Please design the lower standing board of a balance trainer, 100 a year. Measure from the middle of the cross member's rear edge, rearward and to each side.

The board lies between rails whose inner faces are 362.5 mm out, on supports that reach in to 295 mm from the centreline. Four 20 mm posts for an upper platform stand on it, 38 and 268 mm back and 310 mm out, each held by an M6 screw that comes up through support and board.

With the platform off, a 120 kg patient stands here directly. Each foot is held by a strap on star knobs with 32 mm heads, M8 × 30 studs and 9.2 mm lock nuts underneath. Feet and shoes from 80 to 150 mm wide must fit between the heads, with at least 120 mm of fore-and-aft choice in steps under 30 mm.

A standing patient sets the thickness. In 18 mm birch plywood, 1,200 N in the middle of the 590 mm span gives 177 N m. The 290 mm wide middle sees about 11 MPa, and so does the section through the first row of holes. The 30 mm studs still pass through board and nut, which take 27.2 mm.

The board is 720 mm wide and 308 mm deep, with its rear edge set in by 18 mm between the posts. Each foot gets four rows of six 10 mm holes, at 63, 111, 212 and 260 mm from the centreline. Knobs in the inner and outer rows stand 101 to 197 mm apart, which leaves 69 to 165 mm between their heads. The holes are 26.5 mm apart, which gives 132.5 mm of choice. One more hole lies ahead of each 212 mm row.

The posts stand over the supports, so their load only squeezes the wood. Routing cuts the outline and all 54 holes in one set-up.

The part in CadQuery (millimetres):

```python
"""Foot board. x runs rearward from 30 mm ahead of the cross member's rear edge, y to the right from the centreline, z up from the underside."""

import cadquery as cq

SIDES = (-1, 1)  # left, right
CLEAR = {3: 3.4, 4: 4.5, 5: 5.5, 6: 6.6, 8: 9, 10: 11, 12: 13}
BOARD_T, BOARD_Y = 18, 360
STEP_FRONT = 32
FOOT_BOARD_REAR = 340
POST_X = (68, 298)
POST_Y = 310
PEG_D, PEG_PITCH, PEG_COUNT, PEG_ROWS = 10, 26.5, 6, (63, 111, 212, 260)
FOOT_BOARD_PEG_X = 150
FOOT_KNOB_X = (70, FOOT_BOARD_PEG_X + PEG_PITCH)


def step_board(rear, rear_recess):
    """A foot board with ears at its posts; the recess is (depth, half length)."""
    depth, half_length = rear_recess
    half = [(STEP_FRONT, BOARD_Y), (rear, BOARD_Y), (rear, half_length + 15), (rear - depth, half_length - 15)]
    return (
        cq.Workplane("XY")
        .polyline(half + [(x, -y) for x, y in half[::-1]])
        .close()
        .extrude(BOARD_T)
        .edges("|Z and (not (<Y or >Y))")
        .fillet(20)
        .edges("|Z and (<Y or >Y)")
        .fillet(8)
    )


def peg_holes(first_x):
    return [(first_x + k * PEG_PITCH, s * y) for y in PEG_ROWS for s in SIDES for k in range(PEG_COUNT)]


knob_holes = [(FOOT_KNOB_X[0], s * PEG_ROWS[2]) for s in SIDES]
post_holes = [(x, s * POST_Y) for s in SIDES for x in POST_X]

result = (
    step_board(FOOT_BOARD_REAR, (18, 250))
    .faces(">Z")
    .workplane(origin=(0, 0, 0))
    .pushPoints(peg_holes(FOOT_BOARD_PEG_X) + knob_holes)
    .hole(PEG_D)
    .faces(">Z")
    .workplane(origin=(0, 0, 0))
    .pushPoints(post_holes)
    .hole(CLEAR[6])
)
```
